An over-centre latch pulls a drone's folding arm shut, and this link joins its fixed pivot to its hand lever. From the pivot, a 5 mm pin across a pocket 26.4 mm high, the lever's 5 mm pin lies 48 mm away and must be fast in the link; lever and catch are both 14 mm thick on the pocket's mid-plane, the catch's set screw begins 19 mm from the pivot, and a rib 14 mm thick, 6.5 to 16 mm from the pivot and 6 mm to the inner side of the line between the pins, stops the shut link. The pull reaches 1.5 kN, the link swings 152.5° by hand in wet weather, two M3 screws 20 and 29 mm from the pivot hold a spring leaf against its underside, and 1,200 links are needed a year.

Lever and catch sit on the line of pull, so the link has to straddle them. It is a fork: solid for 15.5 mm beyond the pivot, then two cheeks with 14.4 mm between them, which clears both 14 mm parts and the set screw's end.

At 26 mm high it turns freely in the 26.4 mm pocket and leaves cheeks of 5.8 mm. A width of 12 mm puts the side of its solid part on the rib, which would slip in between the cheeks. At the lever's pin the two cheeks keep 81 mm², so 1.5 kN makes about 18 MPa.

The link turns straight on its pivot pin, with a 5.03 mm bore and no bush. That is why I take 7075-T73, which is harder than common aluminium, milled and anodised. The lever's pin is pressed into holes that measure 4.99 mm after anodising. An m6 pin is 0.014 to 0.022 mm bigger, which holds it fast and leaves a standing tension of no more than 230 MPa round the holes; at 4.98 mm it would be about 240 to 330 MPa. In the wet, the harder T6 temper can crack under such tension until the pin lets go and the arm unlatches. T73 resists this far better and is only a little softer. The lower cheek is tapped for the leaf's screws. The fork's inner corners have a 3.3 mm radius for the cutter.

CAD program (FreeCAD, mm):

```python
"""Latch link, of 7075-T73: under the pressed pin's tension, T6 can crack in the wet."""

import FreeCAD as App
import Part
from FreeCAD import Vector

SMALL_CORNER = 3.3
DOWEL_GRIP = 0.01  # the hole of a pressed m6 dowel is so much under size, measured after anodising
RIB_T = 14
LATCH_PIN = 5
LINK_L, LINK_W, LINK_H, LINK_SOLID, LATCH_PLAY = 48, 12, 26, 15.5, 0.2
SAFETY_SCREWS = (20, 29)

r = LINK_W / 2
z0 = -LINK_H / 2
outline = Part.Wire([
    Part.LineSegment(Vector(0, -r, z0), Vector(LINK_L, -r, z0)).toShape(),
    Part.Arc(Vector(LINK_L, -r, z0), Vector(LINK_L + r, 0, z0), Vector(LINK_L, r, z0)).toShape(),
    Part.LineSegment(Vector(LINK_L, r, z0), Vector(0, r, z0)).toShape(),
    Part.Arc(Vector(0, r, z0), Vector(-r, 0, z0), Vector(0, -r, z0)).toShape(),
])
link = Part.Face(outline).extrude(Vector(0, 0, LINK_H))

# the fork straddles catch and lever
gap_h = RIB_T + 2 * LATCH_PLAY
gap = Part.makeBox(2 * LINK_L, 2 * LINK_W, gap_h, Vector(LINK_SOLID, -LINK_W, -gap_h / 2))
gap = gap.makeFillet(SMALL_CORNER, [e for e in gap.Edges if abs(e.Length - 2 * LINK_W) < 1e-6])
link = link.cut(gap)

link = link.cut(Part.makeCylinder(LATCH_PIN / 2 + 0.015, LINK_H + 2, Vector(0, 0, z0 - 1)))
link = link.cut(Part.makeCylinder((LATCH_PIN - DOWEL_GRIP) / 2, LINK_H + 2, Vector(LINK_L, 0, z0 - 1)))
for x in SAFETY_SCREWS:
    link = link.cut(Part.makeCylinder(1.5, LINK_H, Vector(x, 0, 0), Vector(0, 0, -1)))

result = link.removeSplitter()
Part.show(result)
```
